Design the pinion on the motor that turns a robot about its base.

The motor's flange face is the datum. Its 32 mm shaft has a shoulder, 40 mm across, at 10 mm and ends at 70, with a 10 mm key and an M8 thread in the end. A washer, 45 mm across and 4 thick, and a screw clamp the pinion against the shoulder.

The pinion drives a hardened gear of 92 teeth, module 3, 20° pressure angle, whose axis is 177 mm from the motor's. That gear's teeth lie between 66 and 88 mm from the flange. Play between the flanks should be 0.24 mm in all, shared equally, because it shows at the tool.

Peak torque is 55 N m in both directions, and top speed about 2,900 rpm. The chamber is closed and greased. Motor and pinion go in together through a 114 mm hole. Volume: 3,000 a year.

Centre distance and mating gear fix the tooth count: 2 × 177 / 3 − 92 = 26. The tips are then 84 mm across and pass the 114 mm hole.

The teeth run from 65 to 90 mm, which covers the mating gear with 1 mm over at one end and 2 at the other, so small errors in height cost no contact. At 55 N m the tooth force is 55 / 0.039 = 1,410 N. Over 22 mm of width that bends the tooth root by only about 63 MPa. Wear matters more than strength, so I use case-hardened 16MnCr5, hob the teeth and hone them after hardening. Each tooth is 0.12 mm thin, which is this gear's half of the play.

Most of the teeth's width lies beyond the shaft's end, so a 50 mm hub reaches back to the shoulder and takes the clamping force. It leaves 5.7 mm of wall over the keyway. The keyway is broached right through, to 10 P9: 9.949 to 9.985 mm wide after hardening, and drawn at 9.967. The torque reverses, and in a sliding fit 10.06 mm wide the pinion could rock on its key by 0.06 × 39 / 17.5 = 0.13 mm at the pitch circle, which would add more than half to the play allowed. The screw couldn't prevent that. Friction at the shoulder would need 55 / (0.12 × 0.018) = 25 kN, and the 4 mm washer, which spans the open bore, would bow long before. So the key has to fit tightly, and the pinion is drawn onto it by a stud in the shaft's M8 thread, with a thick plate in the washer's place; that spares the motor's bearings a blow. The narrowest key, 9.964 mm, would still have 0.02 mm of play in the widest keyway, so a pinion that slides on by hand is exchanged for a tighter one.

CAD program (build123d, mm):

```python
"""J1 pinion."""

import math
from collections import namedtuple
from build123d import *

KEY_PRESS = 0.033  # the hub's keyway is this much under its nominal width: the middle of 10 P9, as the torque reverses
UP = Plane.XY


def polar(radius, angle, about=(0, 0)):
    return about[0] + radius * math.cos(math.radians(angle)), about[1] + radius * math.sin(math.radians(angle))


def rect(u0, u1, v0, v1, radius=0):
    return [(u0, v0, radius), (u1, v0, radius), (u1, v1, radius), (u0, v1, radius)]


Motor = namedtuple("Motor", "square length flange spigot pcd screw shaft shoulder tip key end_screw power encoder cap_pcd")
LARGE = Motor(174, 215, 18, 114.3, 200, 12, 32, 10, 70, 10, 8, -160, -197, 156)
Spur = namedtuple("Spur", "module teeth start end key bore blank")
KEYWAY_DEPTH = {5: 2.3, 6: 2.8, 8: 3.3, 10: 3.3}  # DIN 6885
BACKLASH = 0.08
CHAMFER = 0.5


def spur(module, teeth, start, end, key, bore, hub=0, hub_start=None, hub_end=None, recess=None, nest=None, nose=CHAMFER):
    """recess and nest: diameter and floor of a counterbore in the front and in the rear face. nose: the chamfer at the hub's end."""
    tip, r = module * (teeth + 2) / 2, bore / 2
    rim = [(tip, start), (tip, end)]
    if hub_start is not None:
        rim = [(hub / 2, hub_start), (hub / 2, start), *rim]
    if hub_end is not None:
        rim += [(hub / 2, end), (hub / 2, hub_end - nose), (hub / 2 - nose, hub_end)]
    if recess:
        rim += [(recess[0] / 2, end), (recess[0] / 2, recess[1])]
    if nest:
        rim = [(nest[0] / 2, nest[1]), (nest[0] / 2, start + CHAMFER), (nest[0] / 2 + CHAMFER, start), *rim]
    first, last = rim[0][1], rim[-1][1]
    return Spur(module, teeth, start, end, key, bore, [(r, first + CHAMFER), (r + CHAMFER, first), *rim, (r + CHAMFER, last), (r, last - CHAMFER)])


J1_PINION = spur(3, 26, 65, 90, LARGE.key, LARGE.shaft, 50, LARGE.shoulder)


def fillet_points(points):
    """For each corner (u, v, radius): the corner itself, or the start, middle and end of its arc."""
    out = []
    for before, here, after in zip(points[-1:] + points[:-1], points, points[1:] + points[:1]):
        corner, radius = Vector(*here[:2]), here[2] if len(here) > 2 else 0
        if not radius:
            out.append([corner])
            continue
        a, b = (Vector(*before[:2]) - corner).normalized(), (Vector(*after[:2]) - corner).normalized()
        half = math.acos(a.dot(b)) / 2
        out.append([corner + a * (radius / math.tan(half)), corner + (a + b).normalized() * (radius / math.sin(half) - radius), corner + b * (radius / math.tan(half))])
    return out


def outline(points):
    """A sketch face through the points, with their corner radii."""
    bends = fillet_points(points)
    with BuildSketch() as sketch:
        with BuildLine():
            for here, after in zip(bends, bends[1:] + bends[:1]):
                if len(here) == 3:
                    ThreePointArc(*here)
                Line(here[-1], after[0])
        make_face()
    return sketch.face()


def turned(profile, plane=UP):
    """A profile (radius, height, corner radius) revolved about the plane's normal."""
    with BuildPart() as part:
        revolve(Plane(plane.origin, plane.x_dir, -plane.y_dir) * outline(profile), Axis(plane.origin, plane.z_dir))
    return part.part


def slab(sketch, plane, start, end, draft=0, edge=0, first_edge=0):
    """A sketch extruded from start to end, with draft, and with its last and first edges rounded."""
    face = outline(sketch) if isinstance(sketch, list) else sketch
    way = plane.z_dir * (1 if end > start else -1)
    with BuildPart() as part:
        face = plane.offset(start) * face
        extrude(face if face.normal_at().dot(way) > 0 else -face, abs(end - start), taper=draft)
        for radius, index in ((edge, -1), (first_edge, 0)):
            if radius:
                fillet(part.faces().sort_by(Axis(plane.origin, way))[index].outer_wire().edges(), radius)
    return part.part


def remove(*solids):
    add(list(solids), mode=Mode.SUBTRACT)


def half_tooth(module, teeth, radius, backlash, angle=20):
    """Half the angle, in degrees, that an involute tooth takes at a radius."""
    pitch, pressure = module * teeth / 2, math.radians(angle)
    here = math.acos(min(1, pitch * math.cos(pressure) / radius))
    return math.degrees((math.pi * module - backlash) / (4 * pitch) + math.tan(pressure) - pressure - math.tan(here) + here)


def keyway(bore, width, start, end):
    half = (width - KEY_PRESS) / 2
    return slab(rect(0, bore / 2 + KEYWAY_DEPTH[width], -half, half), UP, start, end)


gear = J1_PINION

pitch, step = gear.module * gear.teeth / 2, 360 / gear.teeth
root, base = pitch - 1.25 * gear.module, pitch * math.cos(math.radians(20))
radii = (root, max(root, base), pitch, pitch + gear.module)
flanks = [[[polar(r, k * step + s * half_tooth(gear.module, gear.teeth, r, BACKLASH * gear.module)) for r in radii] for s in (-1, 1)] for k in range(gear.teeth)]
edges = []
for (rising, falling), (following, _) in zip(flanks, flanks[1:] + flanks[:1]):
    edges += [Edge.make_three_point_arc(*flank[1:]) for flank in (rising, falling)] + [Edge.make_line(*flank[:2]) for flank in (rising, falling) if root < base]
    edges += [Edge.make_line(rising[-1], falling[-1]), Edge.make_line(falling[0], following[0])]
with BuildPart() as part:
    add(turned([(min(r, root - 1), z) for r, z in gear.blank]))
    if gear.key:
        remove(keyway(gear.bore, gear.key, -1, 100))
    extrude(UP.offset(gear.start) * Face(Wire(edges), [Wire.make_circle(root - 2)]), gear.end - gear.start, dir=(0, 0, 1))

result = part.part
```
